- Bears on the front of a rack post, carries the locking plunger, and slides along an arm to suit the post's thickness.
- Datum: x from the arm's hinge; z = 0 is the plane where two such jaws meet when folded. The arm's web starts at z = 3.
- Outer face of the post flange: 60 degrees to the web, through x = 433, z = 0 (the heel).
- Plunger: M10 x 0.75, square to that face, 16.05 mm from the heel.
- Two M8 clamping studs at x = 347 and 410. Nothing may project past z = 0 toward the other jaw, and the studs must not turn at 14 N m.
- Rivet heads, 5 mm across and 1 mm high, stand on the web at x = 366.5, y = ±12.3. The jaw travels from -0.8 to +3.7 mm past them.
- A 6 x 3 mm magnet must face steel on the opposite jaw, which is turned over about x.
- Load: 1.32 kN near a flange corner.
- Damp; 4,000 a year.

Everything must fit in the 3 mm between the folding plane and the web, so the jaw is one 3 mm plate with a bent flange. Stainless 420 at 48 HRC carries the corner load and is magnetic, so the opposite magnet holds on it.

It is laser cut, bent at a 5 mm inside radius, then counterbored, drilled and tapped in a jig while soft. Hardening comes last, in a fixture.

Each stud gets a hexagon hole, 8.3 mm across flats, which takes the nut's torque. A counterbore 10.6 mm wide and 1.7 mm deep sinks its head. The flange is 40 mm high, for a long lever on the post. The plate is waisted to 18 mm, which passes the rivet heads with about 0.8 mm to spare. The magnet's hole is 5.5 mm off the centre line: with the other jaw turned over, each magnet meets plain steel.

The model, in FreeCAD:

```python
"""Sliding jaw."""

from math import cos, pi, radians, sin, tan

import FreeCAD as App
import Part
from FreeCAD import Vector

RACK_HOLES = 465.1
BEND = 60  # jaw flanges; they lie in one plane with the arms 60 apart
COS = cos(radians(BEND))
JAW_T, JAW_H, JAW_CORNER_R = 3, 40, 2.5
JAW_X = 433  # heel of the sliding jaw, from which places on the flanges count
JAW_REACH = 24
JAW_R = 5  # hardening stainless wants a wide bend
PIN_AT = RACK_HOLES / 2 - JAW_X * COS
STUD_X = (347, 410)
STUD_HEAD, STUD_HEAD_H = 10.5, 1.6  # wide enough to bear on its own, as hardened sheet can't be clinched
STUD_AF = 8.1
STUD_BELOW = 0.1  # the heads stay under the faces that fold together
STUD_SEAT, STUD_SEAT_L = STUD_HEAD + 0.1, STUD_BELOW + STUD_HEAD_H
SLOT_W = STUD_AF + 0.2
MAGNET_HOLE = 6.2
MAGNET_AT = (328, -5.5)
SLIDING_TAIL = [(321.5, 10, 1.5), (330, 12.4, 25), (351, 12.4, 15), (359, 9, 10), (386, 9, 25), (407, JAW_H / 2, 25)]
THREAD_D = 10

SETBACK = (JAW_R + JAW_T) * tan(radians(BEND / 2))  # from the heel to either end of the bend
BEND_START = JAW_X - SETBACK


def mirrored(corners):
    return [(x, -y, r) for x, y, r in corners]


def outline(side):
    """A face from its corners (x, y, radius): out along the lower side, which is given mirrored, and back along the upper."""
    corners = mirrored(side) + side[::-1]
    points = [Vector(x, y, 0) for x, y, r in corners]
    bends = []
    for i, (x, y, r) in enumerate(corners):
        corner = points[i]
        back = (points[i - 1] - corner).normalize()
        ahead = (points[(i + 1) % len(points)] - corner).normalize()
        half = back.getAngle(ahead) / 2
        start = corner + back * (r / tan(half))
        middle = corner + (back + ahead).normalize() * (r / sin(half) - r)
        end = corner + ahead * (r / tan(half))
        bends.append((start, middle, end, r))
    edges = []
    for i, (start, middle, end, r) in enumerate(bends):
        edges.append(Part.LineSegment(bends[i - 1][2], start).toShape())
        if r:
            edges.append(Part.Arc(start, middle, end).toShape())
    return Part.Face(Part.Wire(edges))


def bent_tip():
    section = Part.makePolygon([
        Vector(BEND_START, -JAW_H / 2, 0),
        Vector(BEND_START, JAW_H / 2, 0),
        Vector(BEND_START, JAW_H / 2, JAW_T),
        Vector(BEND_START, -JAW_H / 2, JAW_T),
        Vector(BEND_START, -JAW_H / 2, 0),
    ])
    bend = Part.Face(section).revolve(Vector(BEND_START, 0, JAW_T + JAW_R), Vector(0, -1, 0), BEND)
    flange = outline([(SETBACK, JAW_H / 2, 0), (JAW_REACH, JAW_H / 2, JAW_CORNER_R)]).extrude(Vector(0, 0, JAW_T))
    pin_hole = Part.makeCylinder(THREAD_D / 2, JAW_T, Vector(PIN_AT, 0, 0))
    flange = flange.cut(pin_hole)
    flange.Placement = App.Placement(Vector(JAW_X, 0, 0), App.Rotation(Vector(0, -1, 0), BEND))
    return bend.fuse(flange)


def hexagon(x):
    corner_r = SLOT_W / cos(radians(30)) / 2
    points = [Vector(x + corner_r * cos(i * pi / 3), corner_r * sin(i * pi / 3), 0) for i in range(6)]
    prism = Part.Face(Part.makePolygon(points + points[:1])).extrude(Vector(0, 0, JAW_T))
    upright = [e for e in prism.Edges if abs(e.Vertexes[0].Z - e.Vertexes[1].Z) > JAW_T / 2]
    return prism.makeFillet(0.5, upright)


def sliding_jaw_plate():
    plate = outline([*SLIDING_TAIL, (BEND_START, JAW_H / 2, 0)]).extrude(Vector(0, 0, JAW_T))
    magnet_hole = Part.makeCylinder(MAGNET_HOLE / 2, JAW_T, Vector(*MAGNET_AT, 0))
    plate = plate.cut(magnet_hole)
    for x in STUD_X:
        seat = Part.makeCylinder(STUD_SEAT / 2, STUD_SEAT_L, Vector(x, 0, 0))
        plate = plate.cut(hexagon(x)).cut(seat)
    return plate


result = sliding_jaw_plate().fuse(bent_tip()).removeSplitter()
Part.show(result)
```
